Four of these close the sides of a crane mast's middle part, two high on the left and two on the right, so 160 a year. Each fits between the mast's front and back walls, whose inner faces lie 207.3 mm either side of its centreline, and is 2,265 mm high. Cross plates inside the mast stand up to 1.42 m apart. The carriage's rollers put 28 kN of shear across the pair of sides, and bending brings up to 35 N/mm² of compression along an edge. On the left, a light conductor bar hangs from one M8 bolt, 55 mm forward of the centreline and 1,100 mm above the foot.

Shear asks for very little here: 28 kN over two plates of 414.6 x 6.35 mm is about 5 N/mm². Buckling decides the thickness.

For a long panel held at both edges, the critical stress is about 4 x 190,000 / (width / thickness)². At 6.35 mm that is 178 N/mm², five times the working stress. At 3 mm it would be about 40 N/mm², too close to 35.

The plate is laser-cut from S355 like the walls it is welded to. Its one M8 hole is tapped directly, since the inside of the mast is out of reach once closed. All four pieces get the hole, though only the left-hand ones use it, so they can't be swapped by mistake.

CAD program (CadQuery, mm):

```python
"""Middle side plate."""

import cadquery as cq

T6 = 6.35
T13 = 12.7
T25 = 25.4
CHASSIS_TOP = 435
CONDUCTOR = (60, 70)
MAST_D = 440
MAST_Z = (CHASSIS_TOP + 2 * T25, 5420, 9950, 12610)  # foot, splices, top
COURSES = (2, 2, 1)
COURSE_L = [(high - low) / count for low, high, count in zip(MAST_Z, MAST_Z[1:], COURSES)]
HANGER_Z = (550, 1100, 1250)  # of the conductor bar, on each length of plate

section = 1

wall = (
    cq.Workplane("XY")
    .box(MAST_D - 2 * T13, COURSE_L[section], T6, centered=(True, False, False))
    .faces(">Z")
    .workplane(origin=(0, 0, 0))
    .pushPoints([(CONDUCTOR[0] - 5, HANGER_Z[section])])
    .hole(8)
)

result = wall
```
